In every second slot of a servo motor's stator, two coils of different phases lie side by side, with the output of a 400 V drive between them. This part keeps them apart, in the slot and where the wire turns round outside it.

Take the stack's front face as z = 0; the stack ends at 120 mm. The coils' ends reach from z = -10.4 to 132.2, and a circuit board begins at 133. Across the slot's middle the coils leave a lane of 3.26 mm at its narrowest; at the floor no wire comes within 2.6 mm of the middle. Measured from the motor's axis, the lane runs from a closing strip at 27.05 mm to the lined slot floor at 40.25 mm. The part is pushed in from the rear after winding and must stand upright until resin fixes it. Class F, 155 °C; 30,000 a year.

A flat sheet down the middle of the lane would do the electrical work, but it could tip over before the resin sets. So the film gets a foot: an L, with one leg 13.2 mm high from floor to closing strip, and a short flange that reaches 2 mm from the slot's middle along the floor. The foot lies where the lane meets the floor, clear of the wires.

The film is polyester faced with aramid paper, 0.25 mm thick, so it slides easily into a 3.26 mm lane. It is die-cut, and the foot is folded hot to a corner of 0.6 mm outside and 0.35 mm inside.

Its length follows the end turns. At 143.5 mm it runs from z = -11 to 132.5, which is 0.6 mm past the copper in front and 0.3 mm past it behind, and still 0.5 mm short of the board.

CAD program (FreeCAD, mm):

```python
"""Phase barrier. Here z = 0 is its front end, 11 mm in front of the stack's front face; x is the distance from the motor's axis."""

import math

import FreeCAD as App
import Part
from FreeCAD import Vector

SLOT_TOP = 26.3
SLOT_FLOOR = 40.5
SLOT_R = 0.6
FILM = 0.25
WEDGE_T = 0.5
BARRIER_L = 143.5
BARRIER_FOOT = 2


def outline(corners):
    """A face through corners (x, y), or (x, y, radius) where they are rounded; rounded corners are square, and the last one is sharp."""
    points = [Vector(corner[0], corner[1], 0) for corner in corners]
    edges = []
    last = points[-1]
    for i, corner in enumerate(corners):
        point = points[i]
        if len(corner) == 3:
            radius = corner[2]
            back = (points[i - 1] - point).normalize() * radius
            ahead = (points[(i + 1) % len(points)] - point).normalize() * radius
            start, end = point + back, point + ahead
            middle = point + (back + ahead) * (1 - math.sqrt(0.5))
            edges.append(Part.LineSegment(last, start).toShape())
            edges.append(Part.Arc(start, middle, end).toShape())
            last = end
        else:
            edges.append(Part.LineSegment(last, point).toShape())
            last = point
    return Part.Face(Part.Wire(edges))


def barrier_corners(inset=0):
    floor, side = SLOT_FLOOR - FILM - inset, inset - FILM / 2
    return [(SLOT_TOP + FILM + WEDGE_T, side), (floor, side, SLOT_R - inset), (floor, BARRIER_FOOT)]


barrier = outline(barrier_corners() + barrier_corners(FILM)[::-1]).extrude(Vector(0, 0, BARRIER_L))

result = barrier
Part.show(result)
```
